Some owners will bolt a winch under the crane's boom later. Design the plate that it bolts to.

The plate goes under a small steel box that hangs from the boom. The box has two cross ribs, 6.35 mm thick and 235 mm apart between centres, and two side skirts, 4.76 mm thick with their inner faces 128 mm apart. Ribs, skirts and boom close the space above the plate completely.

The winch has four M10 holes, 180 mm along the boom by 100 mm across, centred between the ribs. Allow for a line pull of 5 kN along the boom, acting 100 mm below the plate. Most machines will go out with no winch, so the plate is seen and gets rained on. 60 a year.

The pull tries to tip the winch: 5 kN x 100 mm over 180 mm of bolt spacing is 2.8 kN, or 1.4 kN on each bolt of a pair. The bolts' centres are 14 mm from the skirts and 24 mm from the ribs, so the plate carries this almost directly into the box. 6.35 mm S355 is ample, and it welds to the ribs and skirts.

The plate is 255 x 144 mm. That puts it about 7 mm past the ribs and 3 mm past the skirts, which leaves a ledge for an outside fillet weld all round. The corners have an 8 mm radius.

Four 11 mm holes match the winch. Plain holes alone would miss the plate's purpose: once the box is welded shut no nut can be put behind them, and an M10 rivet nut needs a hole of about 13 mm, so an owner would have nothing to screw the winch's bolts into. So four uncoated M10 steel nuts, 16 mm across flats and 8.4 mm high, are welded over the holes on the plate's upper face before it goes on the box. The bolts draw them down onto the plate, so the welds only keep them in place. With their flats toward the skirts they stay 6 mm clear of them, and the boom is at least 29 mm above the plate there. A greased M10x16 screw with a sealing washer keeps the rain out of each until a winch is fitted. The plate itself is one laser-cut blank.

The model, in OpenSCAD:

```openscad
// Winch seat. x runs along the boom from its main pivot, so the ribs' centres are at 750 and 985; z = 0 is the middle of the plate's thickness.

$fn = 96;
eps = 0.01;

T6 = 6.35;
SIDES = [-1, 1];
CLEAR_10 = 11;
WINCH_SEAT = [740, 995, -72, 72, 8];  // x0, x1, y0, y1, corner radius
WINCH_RIBS = [750, 985];
NUT = [10, 16, 8.4];  // ISO 4032 M10: thread, flats, height

bolts = [for (a = SIDES, b = SIDES) [(WINCH_RIBS[0] + WINCH_RIBS[1]) / 2 + a * 90, b * 50]];


module rect(x0, x1, y0, y1, r) {
    offset(r) offset(delta = -r)
        translate([x0, y0]) square([x1 - x0, y1 - y0]);
}

module sheet(t) {
    translate([0, 0, -t / 2]) linear_extrude(t) children();
}

module holes(points, d, start, end) {
    for (p = points)
        translate([p[0], p[1], start]) cylinder(d = d, h = end - start);
}


difference() {
    union() {
        sheet(T6)
            rect(WINCH_SEAT[0], WINCH_SEAT[1], WINCH_SEAT[2], WINCH_SEAT[3], WINCH_SEAT[4]);
        // the nuts are welded on, and drawn as part of the plate
        for (p = bolts)
            translate([p[0], p[1], T6 / 2 - eps])
                cylinder(r = NUT[1] / sqrt(3), h = NUT[2] + eps, $fn = 6);
    }
    holes(bolts, CLEAR_10, -T6 / 2 - 1, T6 / 2);
    holes(bolts, NUT[0], -T6 / 2 - 2, T6 / 2 + NUT[2] + 1);
}
```
